- Releases a pluggable module from its cage: a pull toward the user must push out the cage's two side flaps together.
- Datum (mm): x from the module's front, y from its centre, z from its lowest plane.
- Stroke 1.7 toward the front.
- Grooves in both flanks, z 4.4 to 10.8. Floors at y 8.05 to x 13.3, 8.78 from x 14.3 to 54.8, 7.78 from x 57.9 to the latch shoulder at x 63.7. Body surface y 9.175.
- Behind the shoulder, a notch to x 66, z 6.3 to 9.0. The flaps drop in front of the shoulder and must be lifted to the surface; a lead-in on the shoulder, from y 8.78 at x 63.7 to the surface at x 64.3, takes them over from the slider.
- Nose: 14.7 wide, underside z 0.4.
- Return springs: 1.8 across, at y ±7, z 7.8, from x 16.6 to 23.9; 5.3 N each when pulled. Rear stop x 24.2, the end of a slot that opens each groove to its spring: z 6.85 to 9.9, from x 21.2 at the groove's floor and x 22.0 at the spring.
- Front stops: pockets at y ±8.3, z 10.8 to 11.9, front wall x 8.9.
- Two more pockets in the cover, for ears that keep the arms' ends in the grooves: x 59.2 to 62.5, 7.78 to 8.22 from the centre, z 10.8 to 11.3.
- A soft grip is moulded on the front; 50 N.
- 100,000 a year.

Both flaps must move together, so one strip forms two arms and a bridge under the nose. It is 301 spring steel, 0.3 thick, which fits the 0.4 under the nose. A progressive die makes it, with inner bend radii of 1.2, four thicknesses.

The arms are 6.2 high, with 0.1 of play above and below in the grooves. They dip inward before the shoulder to make room for the flaps. Their tips rise at 40° to a round crest flush with the body; the stroke brings the crest in front of the shoulder, under the flap. There the arm can give by its 0.1 of play to the groove's floor, which leaves the crest at y 9.08; the shoulder's lead-in starts lower, at 8.78, and takes the flap on.

A tongue cut from a window in each arm bends inward to carry the spring. At 5.3 N on a lever of 2.0, its 2 x 0.3 section sees about 360 MPa.

The 50 N pull goes through separate lugs, 1.8 long, that start 1.7 behind the pockets' front walls: 25 N x 1.1 / 0.162 mm³ = 170 MPa. Two 2 mm holes in each cheek key the grip.

The model, in CadQuery:

```python
"""Slider."""

from math import cos, radians, sin, tan
import cadquery as cq

HALF = 18.35 / 2
TIP = 93.3
LATCH = TIP - 29.6
STRIP = 0.3
PLAY = 0.1
BEND_R = 4 * STRIP  # as spring strip needs
GROOVE = (4.4, 10.8)
ARM = (GROOVE[0] + PLAY, GROOVE[1] - PLAY)
BRIDGE, BRIDGE_HALF, CHEEK, CHEEK_Y = (0.2, 7.3), 6.8, (0.7, 6.7), 8.3
KEY_HOLE, KEY_HOLES = 2, [(3.7, 3.5), (3.7, 8)]  # the grip flows through them
RUN_Y = HALF - STRIP / 2
JOG_X, JOG_ANGLE, DIP_X, DIP, DIP_ANGLE = 13.2, 35, LATCH - 7.1, 1, 18
ARM_END = LATCH - 0.4
CAM_Z = (6.4, 8.9)
CAM_ANGLE, CURL_ANGLE, CURL = 40, 20, 1.15  # the stroke brings the crest 0.4 before the shoulder, under the tip of the cage's flap
CAM_RISE = DIP + (BEND_R + STRIP / 2) * (cos(radians(CAM_ANGLE - CURL_ANGLE) / 2) / cos(radians(CAM_ANGLE + CURL_ANGLE) / 2) - 1)  # the round crest lies flush with the body
CREST = (ARM_END + CAM_RISE / tan(radians(CAM_ANGLE)), RUN_Y - DIP + CAM_RISE)
LUG, LUG_TOP = (10.6, 12.4), 11.8  # ends the stroke in the cover and takes the pull edge on
EAR, EAR_TOP = (LATCH - 2.6, LATCH - 1.4), 11.2  # keeps the arm's end in its groove
WINDOW_X, WINDOW_Z, TONGUE_X, TONGUE_Z, TONGUE_Y = (22.6, 26.7), (6.4, 9.6), 24.2, (7, 9), 6.2
ARM_PATH = [(CHEEK[0], CHEEK_Y), (JOG_X, CHEEK_Y), (JOG_X + (RUN_Y - CHEEK_Y) / tan(radians(JOG_ANGLE)), RUN_Y),
            (DIP_X, RUN_Y), (DIP_X + DIP / tan(radians(DIP_ANGLE)), RUN_Y - DIP), (ARM_END, RUN_Y - DIP),
            CREST, (CREST[0] + CURL * cos(radians(CURL_ANGLE)), CREST[1] - CURL * sin(radians(CURL_ANGLE)))]


def block(xs, ys, zs):
    """A block over xs, ys and zs."""
    return cq.Workplane(origin=(xs[0], ys[0], zs[0])).box(
        xs[1] - xs[0], ys[1] - ys[0], zs[1] - zs[0], centered=False)


def strip(path, plane, start, end, t=STRIP, r=BEND_R):
    """Sheet of thickness t bent along a middle line on a plane."""
    points = [cq.Vector(x, y) for x, y in path]
    legs = [(b - a).normalized() for a, b in zip(points, points[1:])]
    middle = [(points[0], legs[0])]  # points of the middle line and its directions there
    for corner, u, v in zip(points[1:-1], legs, legs[1:]):
        half_turn = u.getAngle(v) / 2
        setback = (r + t / 2) * tan(half_turn)
        depth = (r + t / 2) * (1 / cos(half_turn) - 1)
        middle += [(corner - u * setback, u),
                   (corner + (v - u).normalized() * depth, (u + v).normalized()),
                   (corner + v * setback, v)]
    middle.append((points[-1], legs[-1]))

    left = [(p.x - d.y * t / 2, p.y + d.x * t / 2) for p, d in middle]
    right = [(p.x + d.y * t / 2, p.y - d.x * t / 2) for p, d in reversed(middle)]
    outline = cq.Workplane(plane).workplane(offset=start).moveTo(*right[-1])
    for side in (left, right):
        outline = outline.lineTo(*side[0])
        for i in range(1, len(side) - 1, 3):
            outline = outline.lineTo(*side[i]).threePointArc(side[i + 1], side[i + 2])
        outline = outline.lineTo(*side[-1])
    return outline.close().extrude(end - start)


end = ARM_PATH[-1][0] + 1
outline = [(CHEEK[1], ARM[0]), (ARM_END, ARM[0]), (ARM_END, CAM_Z[0]), (end, CAM_Z[0]), (end, CAM_Z[1]), (ARM_END, CAM_Z[1]),
           (ARM_END, ARM[1]), (EAR[1], ARM[1]), (EAR[1], EAR_TOP), (EAR[0], EAR_TOP), (EAR[0], ARM[1]),
           (LUG[1], ARM[1]), (LUG[1], LUG_TOP), (LUG[0], LUG_TOP), (LUG[0], ARM[1]), (CHEEK[1], ARM[1])]
arm = (
    strip(ARM_PATH, "XY", 0, LUG_TOP)
    .intersect(cq.Workplane("XZ", origin=(0, HALF + 1, 0)).polyline(outline).close().extrude(HALF + 1))
    .cut(block(WINDOW_X, (0, HALF + 1), WINDOW_Z))
    .union(strip([(WINDOW_X[0], RUN_Y), (TONGUE_X - STRIP / 2, RUN_Y), (TONGUE_X - STRIP / 2, TONGUE_Y)], "XY", *TONGUE_Z))
)
key_holes = cq.Workplane("XZ").pushPoints(KEY_HOLES).circle(KEY_HOLE / 2).extrude(HALF, both=True)
slider = (
    strip([(-CHEEK_Y, ARM[1]), (-CHEEK_Y, STRIP / 2), (CHEEK_Y, STRIP / 2), (CHEEK_Y, ARM[1])], "YZ", *CHEEK)
    .union(block(BRIDGE, (-BRIDGE_HALF, BRIDGE_HALF), (0, STRIP)))
    .union(arm)
    .union(arm.mirror("XZ"))
    .cut(key_holes)
)

result = slider
```
